Wanted: the outer link of a palletizing robot. It swings about the elbow, carries the wrist, and is driven by a rod at its tail.

Datum: elbow axis, x toward the wrist, y along the axis.
- Elbow, x = 0: two tapered bearings 70 × 110 × 25 mm, in a fork with inner faces at y = ±92.
- Wrist, x = 1,440: two bearings 50 × 80 × 20 mm, in a fork with faces at y = ±69.
- Tail, x = −480: a 48 mm pin pressed into this link. It overhangs toward −y into the rod's boss, which spans y = −56 to −140.
- Four lines of 8 to 12 mm pass inside. Their grommets need windows of 85 × 60 mm, below near the elbow and above near the wrist.

Payload is 130 kg at the wrist. The rod pulls or pushes with up to 49 kN. Each kilogram at the wrist costs the drive 14 N m. Dusty hall; 200 a year.

Weight at the wrist loads the drive directly, and cables need a way through, so the link is a hollow box in A356 aluminium. Sand casting with cores makes it in one piece without dies.

Walls are 10 mm, but about 8 mm at the bevelled edges near the elbow and on top near the wrist. The box is 168 mm wide and 243 mm deep near the elbow, where bending is greatest, and tapers to about 122 × 108 mm at the wrist. The hubs are 176 and 130 mm long, which leaves 4 mm to each fork face.

The tail eye is the critical spot, because its pin overhangs. The load acts 46 mm outside the eye. At 75 mm width the edge pressure is 14 + 91 = 105 MPa. At 45 mm it would reach about 230 MPa, above this alloy's yield strength.

The cable windows also support the core and let its sand out, helped by another opening in the underside. Bearing seats are bored from both sides against shoulders. Its top and underside draft 1.5° from a parting plane through the tail.

The part in CadQuery (millimetres):

```python
"""Forearm."""

import math
import cadquery as cq

FOREARM = 1440
CRANK = 480
DRAFT = 1.5
STOCK = 4
PRINT = 40
LEAD_IN = 1
CUP_FIT = 0.02
PITCH = {5: 0.8, 6: 1}
EDGE_BREAK = 0.5
TOOLING = 8

ELBOW_BEARING, WRIST_BEARING = 110, 80  # outside diameters
BOSS_R = 46
EYE_WIDTH = 45
TAIL_WIDTH = 75
PIN_D, PIN_CIRCLE = 48, 62
DRIVE_Y = -52
DRIVE_MID = DRIVE_Y + EYE_WIDTH / 2  # the parting
HUB_R, HUB_HALF, HUB_SEAT, FORE_WALL = 84, 88, 37, 10
NOSE_R, NOSE_HALF, NOSE_SEAT, CROWN = 60, 65, 30, -55
FORE_ROWS = [
    (CROWN, -84, 84, -56, 165, 10, 28),
    (20, -84, 84, -76, 167, 10, 28),
    (250, -82, 82, -42, 166, 10, 27),
    (420, -78, 78, -2, 159, 10, 24),
    (700, -74, 74, 2, 141, 10, 21),
    (1050, -69, 69, -26, 107, 10, 19),
    (1300, -63, 63, -48, 71, 10, 17),
    (FOREARM, -61, 61, -54, 54, 10, 16),
]
TAIL_ROWS = [(-CRANK, -50, -9, -40, 40, 5, 7), (-290, -66, 30, -46, 96, 8, 14), FORE_ROWS[0]]
FORE_RIBS, RIB_HEIGHT, RIB_HOLES = ((610, 148), (1060, 106)), 7, (-40, 40)
WINDOW, WINDOW_Y, WAY_IN, WAY_OUT = (85, 60), -6, (192, -48, 11), (1292, 67, -8)  # for the cables: x, z and slope of the wall
FORE_TOOLING = [(130, 60), (FOREARM / 2, 80), (FOREARM - 130, 0)]


def fall(y):
    """What the draft takes off at y."""
    return abs(y - DRIVE_MID) * math.tan(math.radians(DRAFT))


def outline(plane, points):
    """A wire round a polygon's corners (a, b, radius), given anticlockwise."""
    path = plane
    for i, (a, b, r) in enumerate(points):
        corner = cq.Vector(a, b)
        before, after = points[i - 1], points[(i + 1) % len(points)]
        back = (cq.Vector(before[0], before[1]) - corner).normalized()
        on = (cq.Vector(after[0], after[1]) - corner).normalized()
        sine = abs(back.cross(on).z)
        reach = r * (1 + back.dot(on)) / sine
        start = corner + back * reach
        path = path.lineTo(start.x, start.y) if i else path.moveTo(start.x, start.y)
        if r:
            middle = corner + (back + on) * (r / sine) - (back + on).normalized() * r
            path = path.threePointArc(middle, corner + on * reach)
    return path.close().val()


def slab(a0, a1, b0, b1, r, low, high):
    """A rounded oblong drawn from low to high along y, with draft away from the parting."""
    sections = []
    for y in (low, DRIVE_MID, high):
        i = fall(y)
        points = [(a0 + i, b0 + i, r - i), (a1 - i, b0 + i, r - i), (a1 - i, b1 - i, r - i), (a0 + i, b1 - i, r - i)]
        sections.append(outline(cq.Workplane("XZ", origin=(0, y, 0)), points))
    return cq.Workplane(obj=cq.Solid.makeLoft(sections, True))


def turned(x, points):
    """A profile (radius, y) turned about the pin axis at x."""
    return (
        cq.Workplane("XY")
        .polyline(points)
        .close()
        .revolve(360, (0, 0, 0), (0, 1, 0))
        .rotate((0, 0, 0), (0, 1, 0), 160)
        .translate((x, 0, 0))
    )


def boss(x, r, low, high):
    return turned(x, [(0, low), (r - fall(low), low), (r, DRIVE_MID), (r - fall(high), high), (0, high)])


def section(level, y0, y1, b0, b1, r, bevel):
    """A box section with bevelled corners; the faces that lie along the pull (y) are crowned for draft."""
    points = []
    for y, b, way, up in ((y1, b0, 1, -1), (y1, b1, 1, 1), (y0, b1, -1, 1), (y0, b0, -1, -1)):
        inner = y - way * bevel
        corner = [(inner, b - up * fall(inner), r), (y, b - up * (fall(y) + bevel), r)]
        if way != up:
            points += [(DRIVE_MID, b, 0)] + corner
        else:
            points += corner[::-1]
    return outline(cq.Workplane("YZ", origin=(level, 0, 0)), points)


def limb(rows, count=22):
    """A smooth loft through rows (level, y0, y1, low, high, corner radius, bevel), on curves that never overshoot them."""
    steps = [b[0] - a[0] for a, b in zip(rows, rows[1:])]
    rates = [[(v - u) / h for u, v in zip(a, b)] for a, b, h in zip(rows, rows[1:], steps)]
    slopes = [
        rates[0],
        *([2 * p * q / (p + q) if p * q > 0 else 0 for p, q in zip(a, b)] for a, b in zip(rates, rates[1:])),
        rates[-1],
    ]
    sections = []
    for i in range(count):
        level = rows[0][0] + i * sum(steps) / (count - 1)
        k = max(j for j in range(len(steps)) if rows[j][0] <= level)
        t, h = (level - rows[k][0]) / steps[k], steps[k]
        row = [
            (1 + 2 * t) * (1 - t) ** 2 * a + t * (1 - t) ** 2 * h * p + t * t * (3 - 2 * t) * b + t * t * (t - 1) * h * q
            for a, b, p, q in zip(rows[k], rows[k + 1], slopes[k], slopes[k + 1])
        ]
        sections.append(section(*row))
    return cq.Workplane(obj=cq.Solid.makeLoft(sections))


def within(rows, wall):
    """The rows of the room inside a limb."""
    return [
        (x, y0 + wall, y1 - wall, b0 + wall, b1 - wall, max(r - wall, 6), bevel * 0.7)
        for x, y0, y1, b0, b1, r, bevel in rows
    ]


def seat(x, r, level, side, d, depth):
    """The cutter for a boss's face, its broken rim, and the bore with its lead-in."""
    rim = r - fall(level)
    profile = [
        (0, depth),
        (d / 2, depth),
        (d / 2, LEAD_IN),
        (d / 2 + LEAD_IN, 0),
        (rim - EDGE_BREAK, 0),
        (rim + EDGE_BREAK, 2 * EDGE_BREAK),
        (rim + EDGE_BREAK, -2 * STOCK),
        (0, -2 * STOCK),
    ]
    return turned(x, [(a, level - side * down) for a, down in profile])


def tap(body, points, d, depth):
    """Threaded holes, with the drill running on below the thread."""
    thread = points.circle(d / 2).extrude(-depth)
    drill = points.circle((d - PITCH[d]) / 2).extrude(-(depth + 3 * PITCH[d]))
    return body.cut(thread).cut(drill)


def forearm_pattern():
    part = (
        limb(FORE_ROWS)
        .union(limb(TAIL_ROWS, count=6))
        .union(boss(0, HUB_R + 1, -HUB_HALF - STOCK, HUB_HALF + STOCK))
        .union(boss(FOREARM, NOSE_R + 1, -NOSE_HALF - STOCK, NOSE_HALF + STOCK))
        .union(boss(-CRANK, BOSS_R, DRIVE_Y - STOCK, DRIVE_Y + TAIL_WIDTH + STOCK))
    )
    for x, top in FORE_RIBS:
        part = part.union(slab(x - 8, x + 8, top - 8, top + RIB_HEIGHT, 5, -52, 52))
    return part


def forearm_core():
    room = cq.Workplane("XY").box(400, 400, 400, centered=False).translate((-CRANK + 70, -200, -200))
    part = (
        limb(within([*FORE_ROWS[:6], (1345, -62, 62, -50, 67, 10, 17)], FORE_WALL), count=20)
        .union(limb(within(TAIL_ROWS, FORE_WALL), count=6).intersect(room))
        .cut(boss(0, HUB_R - 10, -120, 120))
    )
    for x, z, slope in (WAY_IN, WAY_OUT):
        window = (
            cq.Workplane("XY")
            .rect(*WINDOW)
            .extrude(PRINT, both=True)
            .edges("|Z")
            .fillet(10)
            .rotate((0, 0, 0), (0, 1, 0), -slope)
            .translate((x, WINDOW_Y, z))
        )
        part = part.union(window)
    return part.union(slab(700, 800, -40, 50, 14, -48, 12).faces("<Y or >Y").edges().fillet(10))  # core print


part = (
    forearm_pattern()
    .cut(forearm_core())
    .cut(boss(0, 48, -HUB_HALF - PRINT, HUB_HALF + PRINT))
    .cut(boss(FOREARM, 35, -NOSE_HALF - PRINT, NOSE_HALF + PRINT))
    .cut(boss(-CRANK, PIN_D / 2 - 5, DRIVE_Y - PRINT, DRIVE_Y + TAIL_WIDTH + PRINT))
)

# An eye that a pin is pressed into
eye_face = DRIVE_Y + TAIL_WIDTH
facing = [(0, DRIVE_Y - 2 * STOCK), (BOSS_R + 2, DRIVE_Y - 2 * STOCK), (BOSS_R + 2, DRIVE_Y), (0, DRIVE_Y)]
part = part.cut(turned(-CRANK, facing)).cut(seat(-CRANK, BOSS_R, eye_face, 1, PIN_D, TAIL_WIDTH + STOCK))
pin_screws = cq.Workplane("ZX", origin=(-CRANK, eye_face, 0)).polarArray(PIN_CIRCLE / 2, 45, 360, 4)
part = tap(part, pin_screws, 6, 14)

for side in (1, -1):
    part = part.cut(seat(0, HUB_R + 1, side * HUB_HALF, side, ELBOW_BEARING - CUP_FIT, HUB_SEAT))
    part = part.cut(seat(FOREARM, NOSE_R + 1, side * NOSE_HALF, side, WRIST_BEARING - CUP_FIT, NOSE_SEAT))
    for (x, z), half in zip(FORE_TOOLING, (84, 74, 63)):
        hole = (
            cq.Workplane("XZ", origin=(x, 0, z))
            .workplane(offset=side * (half - 14))
            .circle(TOOLING / 2)
            .extrude(side * (14 + 2 * STOCK))
        )
        part = part.cut(hole)

for x, top in FORE_RIBS:
    rib_holes = cq.Workplane("XY", origin=(x, 0, top + RIB_HEIGHT)).pushPoints([(0, y) for y in RIB_HOLES])
    part = tap(part, rib_holes, 5, 8)

result = part
```
